The cap covers a cleaner pen's tip in the pocket. With its front opened, it also holds a guide for loose fibre plugs. x is from the closed cap's front, rearward.

- Nozzle: 5.5 mm round, end face at x = 14.5, parallel back to x = 29. The cap must stay on in the pocket, yet pull off by hand.
- Head: 2.43 mm, stands out of the nozzle to x = 7.
- Guide tube: 4.4 mm from x = 1.8, with a 0.15 mm bead at x = 4.8; then a 6.2 mm bush at x = 6.2 to 10.3, with a 0.15 mm bead at x = 8.8. It has to be held in the cap.
- A plug butts on the bush at x = 6.2 and pushes with 20 N toward the nozzle. Whatever covers the front must get out of the plug's way and can't come off.
- A cord's peg, 1.3 mm with a 1.9 mm barb, enters from the side at x = 20.5.

200,000 are needed each year.

A cover that opens often and mustn't come off suggests a living hinge, so cap and lid are one PP moulding. The hinge is 0.25 mm thick and 2.4 mm wide. The piece is moulded open and then folded shut at x = 6.6, just behind the face on which the plug butts.

The cap is 8 mm across and reaches x = 22. Between the guide tube's seat and the nozzle's lies a solid shoulder, x = 10.3 to 14.5, which passes the plug's 20 N straight to the nozzle's end.

Two flat lands grip the nozzle by 0.05 mm a side, while the rest of the bore is clear. They run out from the shoulder, so the core draws without an undercut.

A shallow groove takes the bush's bead. Two ribs in the lid have notches that snap over the front bead, and a thumb tab opens it. Behind the 1.3 mm side hole, a recess makes room for the cord's barb.

The model, in CadQuery:

```python
"""Guide cap. Cap, living hinge and lid are one moulding. It leaves the mould opened, so the lid stays out of a plug's way."""

from math import pi, radians, tan
import cadquery as cq

PLAY = 0.2
DRAFT = 0.5
GRIP = 0.05  # by which each land is tight on the nozzle
NOZZLE_X = 14.5
NOZZLE_END_D = 5.5
CAP_D, CAP_X, SEAM_X, SEAM_W, LID_T, LID_BORE = 8, 22, 6.6, 0.1, 0.9, 6.6
HINGE_Y, HINGE_R, HINGE_T, HINGE_W = 4.6, 0.2, 0.25, 2.4
HINGE_L = pi * (HINGE_R + HINGE_T / 2)
GUIDE_TUBE_D = 4.4
BUSH_D, BUSH_X, BEAD, BEAD_X = 6.2, (6.2, 10.3), 0.15, (4.8, 8.8)  # a plug butts on the tube's bush; beads for the lid and the cap
PEG_X = (20.5, 56.3)
PEG_D = 1.3


def lean(height, draft=DRAFT):
    return height * tan(radians(draft))


def hinge_lug(way):
    """What carries the living hinge, on the cap (1) or its lid (-1)."""
    foot = CAP_D / 2 - 0.4
    points = [(SEAM_X + way * x, y) for x, y in ((HINGE_R, foot), (HINGE_R, HINGE_Y), (HINGE_R + HINGE_T, HINGE_Y), (1.5, foot))]
    return cq.Workplane("XY").polyline(points).close().extrude(HINGE_W / 2, both=True)


def lid():
    outer, bore, tube, rim = CAP_D / 2, LID_BORE / 2, GUIDE_TUBE_D / 2, SEAM_X - SEAM_W / 2
    cup = (
        cq.Workplane("XY")
        .polyline([(0, 0), (0, outer - lean(rim)), (rim, outer), (rim, bore), (LID_T, bore - lean(rim)), (LID_T, 0)])
        .close()
        .revolve(360, (0, 0, 0), (1, 0, 0))
        .faces("<X").edges().fillet(0.5)
    )
    # two ribs, whose notches snap over the guide tube's bead; the lid opens at 5 to 8 N
    ribs = (
        cq.Workplane("YZ", origin=(LID_T, 0, 0))
        .rect(0.7, LID_BORE + 0.3)
        .extrude(BUSH_X[0] - PLAY - LID_T, taper=2 * DRAFT)
    )
    x = BEAD_X[0]
    notches = (
        cq.Workplane("XZ")
        .polyline([(LID_T, 0), (LID_T, tube), (x - 1, tube + 0.03), (x - 0.3, tube + BEAD + 0.03), (x + 0.1, tube + BEAD + 0.03), (x + 0.65, tube),
                   (x + 0.8, tube), (rim, tube + 0.3), (rim, 0)])
        .mirrorX()
        .extrude(1, both=True)
    )
    # thumb tab
    rim_plane = cq.Workplane("YZ", origin=(rim, 0, 0))
    tab = (
        rim_plane.center(0.6 - outer, 0).ellipse(1.7, 2.4).extrude(-LID_T)
        .cut(cq.Workplane("YZ", origin=(rim, 0, 0)).circle(outer - 0.3).extrude(-LID_T))
    )
    return cup.union(ribs).cut(notches).union(hinge_lug(-1)).union(tab)


opened = False

outer, bush, grip, front, bead = CAP_D / 2, BUSH_D / 2, NOZZLE_END_D / 2, SEAM_X + SEAM_W / 2, BEAD_X[1]

# seats for the guide tube and the nozzle, and the shoulder between them
cap = (
    cq.Workplane("XY")
    .polyline([(front, bush + 0.03), (front, outer), (CAP_X, outer - lean(CAP_X - front)), (CAP_X, grip + 0.2), (NOZZLE_X, grip + 0.12), (NOZZLE_X, grip - 0.9), (BUSH_X[1], grip - 1),
               (BUSH_X[1], bush - 0.03), (bead + 0.7, bush), (bead, bush + BEAD), (bead - 0.3, bush)])
    .close()
    .revolve(360, (0, 0, 0), (1, 0, 0))
    .faces(">X").edges(cq.selectors.RadiusNthSelector(-1)).fillet(0.3)
)

# two lands grip the nozzle; they run out from the shoulder, so that the bore draws freely
for way in (1, -1):
    land = (
        cq.Workplane("XZ")
        .polyline([(NOZZLE_X, way * (grip + 0.25)), (NOZZLE_X, way * (grip - GRIP)), (CAP_X - 2, way * (grip - GRIP)), (CAP_X - 0.5, way * (grip + 0.25))])
        .close()
        .extrude(1.3, both=True)
    )
    cap = cap.union(land)

# hole for the tether's peg, and room for its barb
peg_hole = cq.Workplane("XZ", origin=(PEG_X[0], outer, 0)).circle(PEG_D / 2).extrude(outer)
barb_room = (
    cq.Workplane(cq.Plane(origin=(CAP_X, 0, 0), xDir=(0, 1, 0), normal=(-1, 0, 0)))
    .center((outer - 0.75) / 2, 0)
    .rect(outer - 0.75, 2.1)
    .extrude(CAP_X - PEG_X[0] + 1.1, taper=DRAFT)
)
cap = cap.cut(peg_hole).cut(barb_room)

hinge = cq.Workplane("XY", origin=(SEAM_X, HINGE_Y, 0))
if opened:
    hinge = hinge.center(HINGE_R + HINGE_T / 2, HINGE_L / 2).rect(HINGE_T, HINGE_L)
else:
    hinge = (
        hinge.moveTo(HINGE_R, 0)
        .lineTo(HINGE_R + HINGE_T, 0)
        .threePointArc((0, HINGE_R + HINGE_T), (-HINGE_R - HINGE_T, 0))
        .lineTo(-HINGE_R, 0)
        .threePointArc((0, HINGE_R), (HINGE_R, 0))
        .close()
    )
hinge = hinge.extrude(HINGE_W / 2, both=True)

pivot_y = HINGE_Y + HINGE_L / 2
cap = (
    cap.union(hinge_lug(1))
    .union(hinge)
    .union(lid().rotate((SEAM_X, pivot_y, 0), (SEAM_X, pivot_y, 1), 180 if opened else 0))
)

result = cap
```
